In an X-ray stand a ball screw raises a 60 kg image unit. If the control overruns, the nut must meet something soft before it hits the bearing support at either end of the screw.

Requirements:
- Screw: 16 mm thread, turning. The piece must never touch it.
- Supports: flat faces 312 mm apart, each with a 21 mm hole in which a bearing ring 19 mm across turns. The face reaches 18 mm from the screw's axis on its nearest side.
- Nut: 50 mm long, with flat end faces reaching at least 20 mm from the axis. Its 250 mm working travel lies midway between the supports and must stay free.
- Force: 2.5 kN at the motor's peak; speed 80 mm/s.
- Some screw grease will reach it.
- 120 a year, one for each end.

Travel and nut leave (312 − 50 − 250)/2 = 6 mm at each end, and the ring fills it. The nut just reaches the rubber at the end of its working travel.

A closed ring loads the nut evenly round the screw, where a pad on one side would tilt it. Unloaded, the 22 mm bore clears the thread by 3 mm all round and stays off the turning bearing ring, with the support's full face behind it. The outside is 34 mm, 1 mm inside the support's nearest edge.

That leaves π/4 × (34² − 22²) = 528 mm² of rubber, so the motor's peak force gives 4.7 MPa. On the lower ring the unit's weight adds 60 × 9.81 = 590 N, which makes 3.1 kN and 5.9 MPa. The image unit's own motion adds ½ × 60 × 0.08² = 0.19 J; the spinning motor adds more, so the stop is still to be tested.

Squeezed rubber bulges toward the screw. Common sheet of 70 Shore A, with a modulus of about 5.5 MPa, would give some 2.4 mm under 3.1 kN. The 528 × 2.4 = 1270 mm³ pushed aside spreads over π × (34 + 22) × 3.6 = 630 mm² of wall: 2 mm on average and about 3 mm at mid-height, which reaches the thread. The sheet must therefore be of 90 Shore A, about 21 MPa: it gives some 0.9 mm and bulges by less than 1 mm. A blow squeezes it further, so the test must also show that the rubber stays off the screw.

NBR resists the grease. The ring is laser-cut from 6 mm sheet of 90 Shore A, as 120 plain rings a year don't pay for a mould. It is bonded to the support and needs no holes.

The model, in FreeCAD:

```python
"""Lift stop ring."""

import FreeCAD as App
import Part
from FreeCAD import Vector

STOP_RING = 6
d = 34
bore = 22
thick = STOP_RING

ring = Part.makeCylinder(d / 2, thick).cut(Part.makeCylinder(bore / 2, thick))

result = ring
Part.show(result)
```
